The rear trough is pushed to the screen by one air cylinder at each end. We need the link that keeps the two ends in step.

Its neighbours are two upright plates, 10 mm thick, whose facing sides are 1,318 mm apart. Each has two countersunk holes for M6 screws, one 10 mm above and one 10 mm below the link's middle line. Guides keep the plates square. Friction can differ by 10 N between the ends, and they should then stay within 2 mm of each other. A jam is caught by switches, so don't design for that. The top of a fixed beam lies 42 mm below the middle line. Emulsion drips here. Twenty a year.

A plain bar is enough: 6061, 20 x 40 mm, sawn to 1,318 and anodised against emulsion and water.

The 20 mm side lies in the direction of travel. With its ends held square, the bar lets them part by 10 x 1,318³ / (12 x 69,000 x 26,700), about 1 mm, even if the whole 10 N passes through it. That is half of what is allowed.

The 40 mm side stands upright. It takes both screws with 10 mm of metal outside each centre, leaves 22 mm to the fixed beam below, and keeps the sag under the bar's own 2.84 kg to about 0.1 mm.

Each end has two M6 threads, 20 mm deep. An M6 x 25 screw through the 10 mm plate uses 15 of them.

CAD program (CadQuery, mm):

```python
"""Rear slide beam."""

import cadquery as cq

BAR_W, BAR_H, END_HOLES = 20, 40, 20
STAGGER = 37
SLIDE_U = 696
BLIND = {6: 20}  # depths of blind tapped holes


def beam(length, wide=BAR_W):
    bar = cq.Workplane("XY").box(length, wide, BAR_H)
    holes = (
        cq.Workplane("YZ", origin=(-length / 2, 0, 0))
        .rarray(1, END_HOLES, 1, 2)
        .circle(6 / 2)
        .extrude(BLIND[6])
    )
    return bar.cut(holes).cut(holes.mirror("YZ"))


def make_rear_slide_beam():
    return beam(2 * (SLIDE_U - STAGGER))


result = make_rear_slide_beam()
```
